- Drives the hinge of a slender arm from a gearmotor at right angles to it.
- Datum: where hinge and motor axes cross; distances run along the motor axis.
- Mating wheel: 24 teeth, 10.4 mm pitch diameter, 1.4 mm face, 32.5° pressure angle. Ratio 2:1.
- Motor shaft: 1.5 mm, with a flat 0.5 mm from its centre; it reaches from the gearhead to 8.5 mm. The flat starts at 10.85 mm.
- A plain bronze bearing, 3 mm bore, runs from 5.45 mm to beyond 13 mm. It also takes thrust on its front face.
- Torque: 0.15 N·m peak at the hardest-worked joint.
- Slow, reversing, greased.
- 120 a year, one kind for all joints.

The wheel and ratio fix 12 teeth on 5.2 mm. At 0.15 N·m the mean radius of 2.29 mm gives 66 N on a tooth, roughly 350 MPa at its root (1.4 mm face, mean module 0.38 mm, form factor 0.35). That calls for hardened steel, and 420 stainless also resists rust. The pinion is turned, its teeth are milled by indexing, and the hub is ground after hardening.

The hub is 2.98 mm across and runs in the bearing straight from the back of the teeth, so the tooth force overhangs its support by less than 1 mm. The teeth's back face takes the thrust.

The hub ends at 10.8 mm, just before the shaft's flat does. The flatted bore is 2.5 mm long, of which the shaft fills 2.3 mm. In front of it the bore opens to 2.2 mm, which keeps the broached length short.

CAD program (build123d, mm):

```python
"""Bevel pinion."""

import math
from build123d import *

RUN = 0.02
WHEEL_PITCH_D, PINION_TEETH, WHEEL_TEETH, FACE_WIDTH, BACKLASH = 10.4, 12, 24, 1.4, 0.015
MODULE, PRESSURE_ANGLE = WHEEL_PITCH_D / WHEEL_TEETH, 32.5  # pointed teeth, to suit a 60 degree cutter
ADDENDUM, DEDENDUM = 0.85 * MODULE, 1.1 * MODULE
PINION_CONE = math.degrees(math.atan(PINION_TEETH / WHEEL_TEETH))
CONE_LENGTH = MODULE * math.hypot(PINION_TEETH, WHEEL_TEETH) / 2
PINION_HUB_D, PINION_END = 3, 10.8
PINION_HOLLOW = (2.2, 8.3)  # diameter and end, in front of the flatted bore
OUTPUT_D = 1.5
OUTPUT_FLAT = 0.5


def sin(a):
    return math.sin(math.radians(a))


def cos(a):
    return math.cos(math.radians(a))


def turned(*points):
    """A body of revolution about Z through (radius, z) points."""
    with BuildPart() as body:
        with BuildSketch(Plane.XZ):
            Polygon(*points, align=None)
        revolve(axis=Axis.Z)
    return body.part


def pin(d, z0, z1):
    return turned((0, z0), (d / 2, z0), (d / 2, z1), (0, z1))


def flatted(d, flat):
    with BuildSketch() as section:
        Circle(d / 2)
        with Locations((flat + d, 0)):
            Rectangle(2 * d, 2 * d, mode=Mode.SUBTRACT)
    return section.sketch


def on_cone(cone, length, height):
    """(radius, z) at that length along a pitch cone and that height above it, the height given at the heel."""
    height *= length / CONE_LENGTH
    return length * sin(cone) + height * cos(cone), length * cos(cone) - height * sin(cone)


def involute(angle):
    return math.tan(angle) - angle


def gap_flank(cone, height):
    """Half the width of a tooth gap and its height, on the involute of the heel's equivalent spur gear."""
    pitch_r = CONE_LENGTH * math.tan(math.radians(cone))
    angle = ((math.pi * MODULE + BACKLASH) / 4 / pitch_r - involute(math.radians(PRESSURE_ANGLE))
             + involute(math.acos(pitch_r * cos(PRESSURE_ANGLE) / (pitch_r + height))))
    return (pitch_r + height) * math.sin(angle), (pitch_r + height) * math.cos(angle) - pitch_r


def gap_outline(cone):
    """Root corner, knee, middle and top of a flank; below the knee it is the straight side of a 60 degree cutter."""
    knee, middle, top = (gap_flank(cone, h * MODULE) for h in (-0.25, 0.4, 1.2))
    return (knee[0] - (knee[1] + DEDENDUM) * math.tan(math.radians(30)), -DEDENDUM), knee, middle, top


def tooth_gap(cone):
    with BuildPart() as gap:
        for k in (0.6, 1.1):
            root, knee, middle, top = [(k * w, k * h) for w, h in gap_outline(cone)]
            way = Vector(sin(cone), 0, cos(cone))
            other = lambda p: (-p[0], p[1])
            with BuildSketch(Plane(way * k * CONE_LENGTH, x_dir=(0, -1, 0), z_dir=way)):
                with BuildLine():
                    Polyline(other(knee), other(root), root, knee)
                    ThreePointArc(knee, middle, top)
                    Polyline(top, (0, top[1] + 0.3), other(top))
                    ThreePointArc(other(top), other(middle), other(knee))
                make_face()
        loft(ruled=True)
    return gap.part


def cone_corners(cone):
    """Toe root, toe tip, heel tip and heel root of a bevel blank."""
    toe = CONE_LENGTH - FACE_WIDTH
    return on_cone(cone, toe, -DEDENDUM - 0.05), on_cone(cone, toe, ADDENDUM), on_cone(cone, CONE_LENGTH, ADDENDUM), on_cone(cone, CONE_LENGTH, -DEDENDUM - 0.05)


def pinion_blank(end):
    _, toe, tip, heel = cone_corners(PINION_CONE)
    r = (PINION_HUB_D - RUN) / 2
    return [(0, toe[1]), toe, tip, heel, (r, heel[1]), (r, end - 0.2), (r - 0.2, end), (0, end)]


with BuildPart() as pinion:
    add(turned(*pinion_blank(PINION_END)))
    with PolarLocations(0, PINION_TEETH, 180 / PINION_TEETH):
        add(tooth_gap(PINION_CONE), mode=Mode.SUBTRACT)
    add(pin(PINION_HOLLOW[0], 0, PINION_HOLLOW[1]), mode=Mode.SUBTRACT)
    extrude(flatted(OUTPUT_D, OUTPUT_FLAT), PINION_END, mode=Mode.SUBTRACT)

result = pinion.part
```
